Both halves of a robot tool changer take the same block, 600 a year, which holds four oil valves and links each to a G3/8 hose port facing backwards. From the docking face and a ledge's line of M5 threads (25 mm pitch), the ledge lies 15 mm back, starts at a wall 5.5 mm inboard, has 8 mm locating sleeves 62.5 mm either side of centre and ends 13 mm outboard in a lip 8 mm long, 16 mm thick and up to 140 mm wide; the valves sit 32 mm outboard, 20 and 60 mm either side of centre, with M27 x 1.5 threads, 36 mm flanges seated 9.5 mm back and 17 mm of body behind that. Oil at 100 bar and springs push the valves back with 4.9 kN in all, the facing block stops 0.2 mm away, the limit outboard is 65 mm, and weight counts on the robot's arm.

Oil thrust acts 32 mm outboard and tips the block about the lip's edge at 13 mm. The screws hold it down with 4.9 x (32 - 13) / 13 = 7.2 kN, or 1.8 kN for each of four M5. Their heads sit in 5.2 mm counterbores, because the facing block is only 0.2 mm away.

The block is milled from aluminium 7075-T6, which keeps it light and suits 600 a year. A pocket underneath clears the lip by 0.2 mm, so the block can bear on the ledge right out to its edge.

Most of the block is 31 mm thick. A rib 26 mm wide goes 40 mm deep where the ports are: the 12.5 mm port threads then end 27.5 mm back, just behind the threaded valve bores at 26.7 mm. The ports are centred in the rib, with 4.7 mm of wall on each side.

The front steps back 9.5 mm to the valve seats. Pockets of 42 mm leave 3 mm round each flange.

The model, in OpenSCAD:

```openscad
// Fluid block.

$fn = 96;
eps = 0.01;

BODY_W = 160;
BODY_H = 180;
FACE_H = 159;
LEDGE_DEPTH = 15;
LEDGE_Y = 85;
LEDGE_PITCH = 25;
// the lower ledge runs on under the fluid block to carry its thrust
TOE_L = 8;
TOE_T = 16;
TOE_R = 10;
TOE_ROOM = 122;
LEDGE_X = [for (k = [0:5]) (k - 2.5) * LEDGE_PITCH];

// bores: [d, depth]; taps: [d, core, depth, drilled]
SLEEVE_SOCKET = [8, 3.5];
G38 = [16.66, 15.25, 12.5, 16];
REACH = 50.5;
SEAM = 0.2;
LIP_Y = FACE_H / 2 + SEAM - LEDGE_Y;
HEEL_Y = BODY_H / 2 + SEAM - LEDGE_Y;
MODULE_SCREWS = [for (k = [0, 2, 3, 5]) [LEDGE_X[k], 0, 0]];
MODULE_SLEEVES = [for (k = [0, 5]) [LEDGE_X[k], 0, -LEDGE_DEPTH]];
CLEAR_M5 = 5.5;
FLUID_HEAD = [9, 5.2];
FLUID_T = 31;
RIB_T = 40;
RIB_Y = 27;
RIB_W = 26;
APRON_Y = 25;
FLUID_PITCH = 40;
COUPLINGS = [for (k = [0:3]) [(k - 1.5) * FLUID_PITCH, 32, 0]];
SCALLOP = [42, 9.5];
CARTRIDGE_SEATS = [for (p = COUPLINGS) [p.x, p.y, -SCALLOP[1]]];
FLUID_PORTS = [for (p = COUPLINGS) [p.x, RIB_Y, -RIB_T]];
CARTRIDGE_TAP = [27, 25.5, 14.8, 17.2];
CARTRIDGE_GLAND = [32.4, 1.5];
GALLERY = [18, 18.2];  // the floor round it keeps the insert pressed into each valve's back end from backing out

// Cutters sink along -z from a mouth at z = 0.
module mouths(points, down = false) {
    for (p = points)
        translate(p) rotate([down ? 180 : 0, 0, 0]) children();
}

module counterbore(bore) {
    translate([0, 0, -bore[1]]) cylinder(d = bore[0], h = bore[1] + eps);
}

module drill(d, depth) {
    rotate_extrude()
        polygon([[0, eps], [0, -depth - d / 2 * tan(20)], [d / 2, -depth], [d / 2, eps]]);
}

module tap(thread) {
    counterbore([thread[0], thread[2]]);
    drill(thread[1], thread[3]);
}

module flat_tap(thread) {
    counterbore([thread[0], thread[2]]);
    counterbore([thread[1], thread[3]]);
}

module ledge_block(thick, head) {
    difference() {
        rotate([90, 0, 90])
            linear_extrude(BODY_W, center = true)
                polygon([
                    [LIP_Y, 0], [LIP_Y, -LEDGE_DEPTH], [HEEL_Y, -LEDGE_DEPTH],
                    [HEEL_Y, -thick], [REACH, -thick], [REACH, 0]
                ]);
        mouths(MODULE_SCREWS) {
            counterbore(head);
            counterbore([CLEAR_M5, LEDGE_DEPTH + eps]);
        }
        mouths(MODULE_SLEEVES, down = true)
            counterbore(SLEEVE_SOCKET);
    }
}

module toe_slot() {
    translate([0, HEEL_Y + TOE_L - TOE_R, -LEDGE_DEPTH - TOE_T - eps])
        linear_extrude(TOE_T + eps)
            hull()
                for (x = [-TOE_ROOM / 2, TOE_ROOM / 2])
                    translate([x, 0]) circle(r = TOE_R);
}

difference() {
    union() {
        ledge_block(FLUID_T, FLUID_HEAD);
        translate([-BODY_W / 2, RIB_Y - RIB_W / 2, -RIB_T])
            cube([BODY_W, RIB_W, RIB_T]);
    }
    translate([-BODY_W / 2 - eps, APRON_Y, -SCALLOP[1]])
        cube([BODY_W + 2 * eps, REACH - APRON_Y + eps, SCALLOP[1] + eps]);
    toe_slot();
    mouths(COUPLINGS)
        counterbore(SCALLOP);
    mouths(CARTRIDGE_SEATS) {
        counterbore(CARTRIDGE_GLAND);
        flat_tap(CARTRIDGE_TAP);
        counterbore(GALLERY);
    }
    mouths(FLUID_PORTS, down = true)
        tap(G38);
}
```
